A servo motor with an 80 mm square flange, a pilot 70 mm across and 3 high, four M5 screws on a 90 mm circle and a 30 mm long shaft has to be held in line with a ball screw whose bearing housing offers a 48 mm H7 bore and M5 threads at ±27.5 across, ±11 up from the axis. A 10 mm end plate with a 49 mm hole lies between the housing and this part, and the shaft's tip must come 12 mm forward of that end plate's rear face to fill a 30 mm coupling. Peak torque is 3.82 Nm, the slide's mounting surface lies 41 mm below the axis, and the yearly need is 300.

Alignment is the whole job, so one piece carries both centring faces. A 47.96 mm spigot, 14 mm long, reaches through the end plate and 4 mm into the housing's bore. On the rear a 70 mm recess takes the motor's pilot.

The shaft fixes the thickness: 30 mm of shaft less the 12 mm it must reach forward gives 18 mm. The body is 86 × 80 mm, and its lower edge clears the mounting surface by 1 mm.

The housing screws lie within the 70 mm circle, under the motor. Their heads therefore sink 9 mm deep, and stay 0.5 mm below the recess floor, so the motor seats flat. The motor's own M5 threads are 10 mm deep.

A 36 mm bore leaves 3 mm round the turning coupling, 2 mm where the head of its clamp screw stands out, and a spigot wall of 6 mm. The plate is milled and bored from 6061, then anodised.

CAD program (CadQuery, mm):

```python
"""Motor plate."""

import math
import cadquery as cq

TAP_DRILL = {3: 2.5, 4: 3.3, 5: 4.2, 6: 5}
CLEAR = {2.5: 2.9, 3: 3.4, 4: 4.5, 5: 5.5, 6: 6.6}
SINK = {2.5: 5, 3: 6, 4: 7.5, 5: 9.5, 6: 11}
UNDER_TAP = 2  # drilled hole below a blind thread
LEAD_IN = 0.5


def mirrored(points):
    """The points on the left, then on the right."""
    return [(side * x, v) for side in (-1, 1) for x, v in points]


def on_circle(d, angles, height=0):
    return [(d / 2 * math.cos(math.radians(a)), height + d / 2 * math.sin(math.radians(a))) for a in angles]


CAP_T = 10
SPIGOT_PLAY = 0.04
CHAMBER_D = 48
MOUNT_W, MOUNT_T, MOUNT_R = 86, 18, 1
MOUNT_SPIGOT = CAP_T + 4
MOUNT_BORE = 36
MOUNT_RECESS = 3.5
MOUNT_SEAT = 9
MOUNT_SCREWS = mirrored([(27.5, -11), (27.5, 11)])
MOTOR_W = 80
PILOT_D = 70
MOTOR_THREAD = 10
MOTOR_SCREWS = on_circle(90, (45, 135, 225, 315))

rear = cq.Workplane(cq.Plane(origin=(0, MOUNT_T, 0), xDir=(1, 0, 0), normal=(0, 1, 0)))

spigot = (
    cq.Workplane("XZ")
    .circle((CHAMBER_D - SPIGOT_PLAY) / 2)
    .extrude(MOUNT_SPIGOT)
    .faces("<Y")
    .edges()
    .chamfer(LEAD_IN)
)

plate = (
    cq.Workplane("XZ")
    .rect(MOUNT_W, MOTOR_W)
    .extrude(-MOUNT_T)
    .edges("|Y")
    .fillet(MOUNT_R)
    .union(spigot)
)

plate = (
    plate.copyWorkplane(rear)
    .hole(PILOT_D, MOUNT_RECESS)  # H7 for the motor's pilot
    .faces(">Y")
    .edges(cq.selectors.RadiusNthSelector(-1))
    .chamfer(LEAD_IN)
    .copyWorkplane(rear)
    .hole(MOUNT_BORE, MOUNT_T + MOUNT_SPIGOT)
)

plate = (
    plate.copyWorkplane(rear)
    .pushPoints(MOUNT_SCREWS)
    .cboreHole(CLEAR[5], SINK[5], MOUNT_T - MOUNT_SEAT, MOUNT_T)
    .copyWorkplane(rear)
    .pushPoints(MOTOR_SCREWS)
    .cboreHole(TAP_DRILL[5], 5, MOTOR_THREAD, MOTOR_THREAD + UNDER_TAP)
)

result = plate
```
